Each hand of a toy robot is a closed fist made of two halves, and this is the half away from the body. One shape should serve left and right hands; on the right it is turned over about the arm's length. From the centre of the wrist face, x runs to the knuckles, y out from the fist's seam and z across the fingers. The arm closes round the fist in two halves. Its end wall, from x -3.7 to 0, has an opening 5.1 mm deep from the fist's seam, 8.5 mm high there and 8 mm at its floor, with a hollow behind. The other half of the fist brings 2 mm pegs, 3 mm long, at x 5.3, z ±6. Accessories with a 4 x 7 mm grip pass through along z, the 7 mm lying across the seam. A pull of 69 N acts along y at x 11.3. Production is 200,000 a year.

Turning the piece over must give the other hand, so everything is symmetrical about the middle of the four fingers, and one mould serves both sides. It is moulded in ABS, which cements to its partner.

A stub 8 mm high and 5 deep passes the wrist wall, and a flange 10.8 mm high and 1.4 thick catches behind it. The two cemented halves make a box of 8 x 10 mm with 1.5 mm walls. The pull bends it at the wrist face with 69 x 11.3 = 780 N mm, about 7 MPa over a section modulus of 105 mm³. The fingers have a pitch of 4.9 mm, reach 18.8 mm from the wrist and are hollow behind. The grip's hole is 4.6 mm long and 3.7 deep in this half, with 3 degrees of draft where the core shuts off. Two 2.1 mm sockets in 4.2 mm posts take the pegs.

CAD program (FreeCAD, mm):

```python
"""Fist outer. The same half serves both hands."""

import math

import FreeCAD as App
import Part
from FreeCAD import Vector

WALL = 1.5
DRAFT = 1
SHUT_OFF = 3  # draft where a mould's core shuts on its cavity
PLAY = 0.1
PALM = [(0, -9, 9, 7.8, 3.5), (3, -9.4, 9.4, 8.4, 3.5), (8, -9.4, 9.4, 8.4, 3.5)]
TRIM_PEG_D = 2
FINGERS, FINGER_PITCH = 4, 4.9
FIST_L, FIST_DEEP = 18.8, 9.1
GRIP = (11.3, 4.6, 7.4)  # the hole through the fist: from the wrist, length, width
STUB = (3.9, 4, 5, 5.4)  # length, half height, depth, half height of the flange
FIST_PEGS = [(5.3, -6), (5.3, 6)]


def spline(points, ways):
    """A cubic spline through points at whole parameters, with the rates of change ways at its two ends."""
    last = len(points) - 1
    poles = [points[0], points[0] + ways[0] * (1 / 3), *points[1:-1], points[-1] - ways[1] * (1 / 3), points[-1]]
    for _ in range(60):  # settles the inner poles
        for k in range(1, last):
            a = 1 / 4 if k == 1 else 1 / 6
            c = 1 / 4 if k == last - 1 else 1 / 6
            poles[k + 1] = (points[k] - poles[k] * a - poles[k + 2] * c) * (1 / (1 - a - c))
    curve = Part.BSplineCurve()
    curve.buildFromPolesMultsKnots(poles, [4] + [1] * (last - 1) + [4], [float(k) for k in range(last + 1)], False, 3)
    return curve.toShape()


def arch(z, x0, x1, deep, n, past=0.0, spans=14):
    """Half a section at height z: from x0 to x1 on the parting, deep toward +y. n: 2 an ellipse, 6 nearly square."""
    middle, half = (x0 + x1) / 2, (x1 - x0) / 2
    lean = min(math.tan(math.radians(1.3 * DRAFT)) * deep, 0.6 * half)
    fine = []
    for k in range(401):
        t = k * math.pi / 400
        r = abs(math.sin(t)) ** (2 / n) if 0 < k < 400 else 0
        across = math.copysign(abs(math.cos(t)) ** (2 / n), math.cos(t))
        fine.append(Vector(middle + (half - lean * r) * across, (deep + past) * r - past, z))
    run = [0.0]
    for a, b in zip(fine, fine[1:]):
        run.append(run[-1] + (b - a).Length)
    points = [fine[0]]
    for k in range(1, spans):
        s = run[-1] * k / spans
        i = sum(r <= s for r in run) - 1
        points.append(fine[i] + (fine[i + 1] - fine[i]) * ((s - run[i]) / (run[i + 1] - run[i])))
    points.append(fine[-1])
    ways = [Vector(-lean, way * deep, 0).normalize() * (run[-1] / spans) for way in (1, -1)]
    return Part.Wire([spline(points, ways), Part.LineSegment(points[-1], points[0]).toShape()])


def even(rows):
    """Rows at even steps, on curves that pass through the given ones without overshoot."""
    steps = [math.hypot(b[0] - a[0], max(abs(v - u) for u, v in zip(a[1:4], b[1:4]))) for a, b in zip(rows, rows[1:])]
    rates = [[(v - u) / h for u, v in zip(a, b)] for a, b, h in zip(rows, rows[1:], steps)]
    slopes = [rates[0], *([2 * p * q / (p + q) if p * q > 0 else 0 for p, q in zip(a, b)] for a, b in zip(rates, rates[1:])), rates[-1]]
    count = 2 * len(rows) - 1
    for i in range(count):
        s, k = i * sum(steps) / (count - 1), 0
        while k < len(steps) - 1 and s > steps[k]:
            s, k = s - steps[k], k + 1
        t, h = s / steps[k], steps[k]
        ends = zip(rows[k], rows[k + 1], slopes[k], slopes[k + 1])
        yield [(1 + 2 * t) * (1 - t) ** 2 * a + t * (1 - t) ** 2 * h * p + t * t * (3 - 2 * t) * b + t * t * (t - 1) * h * q for a, b, p, q in ends]


def body(rows):
    """The half of a sculpted body, lofted along z."""
    return Part.makeLoft([arch(*row) for row in even(rows)], True, False, False, 8)


def lying(shape):
    """A body turned so that its rows run along x and their widths along z."""
    return shape.mirror(Vector(0, 0, 0), Vector(1, 0, -1))


def frame(x0, x1, z0, z1):
    return [(x0, z0), (x1, z0), (x1, z1), (x0, z1)]


def outline(points, y, grow):
    """The closed outline through the points (x, z), at depth y, moved out by grow."""
    spots = [Vector(x, y, z) for x, z in points]
    legs = [(b - a).normalize() for a, b in zip(spots, spots[1:] + spots[:1])]
    way = math.copysign(1, sum(a.x * b.z - b.x * a.z for a, b in zip(legs, legs[1:] + legs[:1])))
    moved = [p + Vector(a.z + b.z, 0, -a.x - b.x) * (way * grow / (1 + a.dot(b))) for p, a, b in zip(spots, legs[-1:] + legs, legs)]
    return Part.makePolygon(moved + moved[:1])


def prism(points, start=-1.0, end=48.0, true=0.0, draft=DRAFT):
    """An outline drawn out along y, from depth start to end. It is true to size at depth true, and narrows outward by draft."""
    return Part.makeLoft([outline(points, d, -(d - true) * math.tan(math.radians(draft))) for d in (start, end)], True, True)


def post(x, z, start, end, d, draft=DRAFT):
    """A round post along y, d across at depth start, that narrows toward depth end by draft."""
    top = d / 2 - (end - start) * math.tan(math.radians(draft))
    return Part.makeCone(d / 2, top, end - start, Vector(x, start, z), Vector(0, 1, 0))


def finger(z):
    profile = Part.Face(arch(z - FINGER_PITCH / 2 - 0.25, 3, FIST_L, FIST_DEEP, 3.5))
    knuckle = profile.extrude(Vector(0, 0, FINGER_PITCH + 0.5))
    return knuckle.makeFillet(1.9, [e for e in knuckle.Edges if isinstance(e.Curve, Part.BSplineCurve)])


def fist_skin():
    long, half, deep, flange = STUB
    stub = [(2, -half), (2, half), (-long, half), (-long, flange), (-long - 1.4, flange), (-long - 1.4, -flange), (-long, -flange), (-long, -half)]
    high = FINGERS * FINGER_PITCH / 2 + 0.15
    fingers = [finger(FINGER_PITCH * (k - (FINGERS - 1) / 2)) for k in range(FINGERS)]
    skin = fingers[0].multiFuse(fingers[1:]).removeSplitter()
    skin = skin.fuse(lying(body(PALM))).removeSplitter()
    skin = skin.common(prism(frame(PLAY, 30, -high, high)))
    return skin.fuse(prism(stub, 0, deep)).removeSplitter()


def fist_hollow():
    long, half, deep, _ = STUB
    at, length, width = GRIP
    high = FINGERS * FINGER_PITCH / 2
    hollow = Part.Face(arch(-high, 2, FIST_L - 2.1, FIST_DEEP - 2.1, 3.2, 0.3)).extrude(Vector(0, 0, 2 * high))
    hollow = hollow.common(prism(frame(0, 30, 1.8 - high, high - 1.8)))
    hollow = hollow.fuse(prism(frame(-long, 6, WALL - half, half - WALL), -0.3, deep - WALL)).removeSplitter()
    for x, z in FIST_PEGS:
        hollow = hollow.cut(post(x, z, -1, 12, 4.2, -DRAFT))
    grip = prism(frame(at - length / 2, at + length / 2, -high - 1, high + 1), -0.3, width / 2, width / 4, SHUT_OFF)
    hollow = hollow.fuse(grip).removeSplitter()
    return hollow.multiFuse([post(x, z, -1, 5, TRIM_PEG_D + PLAY, 0.5) for x, z in FIST_PEGS]).removeSplitter()


result = fist_skin().cut(fist_hollow())
Part.show(result)
```
